One hoist hook has to lift a 200 kg rotary table by two M12 threads in the tops of its housings, 669 mm apart. This beam lies on both tops, which are level, and spans between them. Two bolt sleeves and, at mid-span, a boss for the hook's eye bolt are welded into it; all three are upright and 19.9 mm across. The lift puts 2 kN at the middle. The beam is taken off by hand before the table works, and is stored in a wet workshop. Each table has one, so 200 a year.

The beam sees 2 kN × 669 mm / 4 = 335 N m at mid-span, exactly where the boss needs a hole. A 40 mm square tube with 4 mm walls keeps about 66,000 mm⁴ there after the hole is taken out. The stress is then about 100 MPa, under half the yield of S235, without counting the welded boss.

Tube is lighter to lift off than solid bar, and its flat underside rests squarely on the housings. It is sawn to 730 mm, which leaves 30 mm beyond each bolt's centre.

Three 20 mm holes go through both walls, so each sleeve or boss can be welded at top and bottom. The beads under the two sleeves are ground flush, so that the beam still rests squarely, and so is the bead on top of the boss, where the eye bolt's collar seats. Each keeps its other bead whole. The tube is painted after welding.

CAD program (build123d, mm):

```python
"""Lifting bar."""

import math
from build123d import *

HOUSING_X = 280  # the housings' inner faces, from the table's middle
HOUSING_T = 102
HOUSING_MID = HOUSING_T / 2
LIFT_Y = 48  # lifting threads, off the table's middle line, one to each side of it
BAR, BAR_WALL, BAR_R, BAR_L = 40, 4, 5, 730  # 40 square
BAR_SPAN = math.hypot(HOUSING_X + HOUSING_MID, LIFT_Y)
SLEEVE_D = 20
DOWN = (Align.CENTER, Align.CENTER, Align.MAX)


def drill(places, d, depth):
    """Holes that go in against each place's z."""
    with Locations(*places):
        Cylinder(d / 2, depth, align=DOWN, mode=Mode.SUBTRACT)


def on(side, points, z=0):
    return [side * Pos(x, y, z) for x, y in points]


BAR_HOLES = [(BAR_SPAN, 0), (-BAR_SPAN, 0)]

with BuildPart() as bar:
    with BuildSketch(Plane.YZ):
        with Locations((0, BAR / 2)):
            RectangleRounded(BAR, BAR, BAR_R)
            RectangleRounded(BAR - 2 * BAR_WALL, BAR - 2 * BAR_WALL, BAR_R - BAR_WALL, mode=Mode.SUBTRACT)
    extrude(amount=BAR_L / 2, both=True)
    drill(on(Location(), BAR_HOLES + [(0, 0)], BAR), SLEEVE_D, BAR)

result = bar.part
```
